Servos in a foam drone sit on small covers that are unscrewed for repair. Foam holds no screw, so each cover needs a firm surround in the foam.

Requirements, in mm from the centre of the cover:

- Cover: 43.7 × 41.7 and 1.5 thick, with four screws, 2 × 6, on a 37 × 35 pattern.
- The servo on the cover passes through the surround. Its body and arm take 34 along the cover's longer side, 19 to one side of the centre and 15 to the other, and the body 23 across. Its lugs reach 32.4 across, near the middle.
- Space in the foam: at most 46 × 44, and 6 deep.
- At stall the servo gives 0.22 N m on a 15 mm arm, and the surround passes that push into the foam. The push runs across the cover's longer side, 13 to one side of the centre and 7.5 outside the cover's outer face.
- Screws are undone several times in its life.
- Four go into each aircraft: 2,000 a year.

The push is 0.22 / 0.015 = 15 N. Foam bears that only if it is spread, so the part is a ring glued in all round. Its outside, 44 × 42 mm and 4.5 mm deep, gives about 770 mm² of side wall, or 0.02 MPa on the glue. The push acts 7.5 + 1.5 + 2.25 = 11.25 mm from the ring's mid-depth, so it also tilts the ring, with 15 × 11.25 = 170 N mm. The two 44 mm walls, 42 mm apart, hold that with 4 N each, which is another 0.02 MPa, in shear. The push also passes 13 mm from the ring's centre and twists it in its plane, with 15 × 13 = 195 N mm. All four walls, about 21.5 mm from the centre, hold that in shear, with 195 / (770 × 21.5) = 0.01 MPa. On the 44 mm walls the three stresses stand at right angles and make about 0.03 MPa together, and moulded foam bears several times as much.

With 2,000 a year, one injection mould in ASA pays, and the plastic takes a thread-forming screw again and again. The depth follows from the screw: 6 mm less 1.5 mm of cover leaves 4.5 mm of thread, the full height of the ring.

The walls are 1.5 mm thick and grow into blocks only at the corners, where the 1.6 mm pilot holes are. This makes the opening a cross: 41 × 30.6 mm one way for the servo's body, and 32.6 × 39 mm the other way for its lugs. Outside and opening have 0.6° of draft, so the ring leaves the mould in a straight pull.

CAD program (CadQuery, mm):

```python
"""Servo frame. Glued into the foam."""

import cadquery as cq

DRAFT = 1
BAY_L = 44
BAY_W = 42
PLASTIC, FRAME_H, FRAME_SCREWS = 1.5, 4.5, (37, 35)
PILOT = 1.6


def corners(w, h):
    return [(i * w / 2, j * h / 2) for i in (-1, 1) for j in (-1, 1)]


outline = cq.Sketch().rect(BAY_L, BAY_W).vertices().fillet(1.5).reset()

opening = (
    cq.Sketch()
    .rect(BAY_L - 2 * PLASTIC, FRAME_SCREWS[1] - 4.4)
    .rect(FRAME_SCREWS[0] - 4.4, BAY_W - 2 * PLASTIC)
    .clean()
    .vertices()
    .fillet(0.8)
    .reset()
)

result = (
    cq.Workplane("XY")
    .placeSketch(outline)
    .extrude(FRAME_H, taper=DRAFT / 2 + 0.1)
    .faces(">Z")
    .workplane(origin=(0, 0, FRAME_H))
    .placeSketch(opening)
    .cutBlind(-FRAME_H, taper=DRAFT / 2 + 0.1)
    .pushPoints(corners(*FRAME_SCREWS))
    .hole(PILOT)
)
```
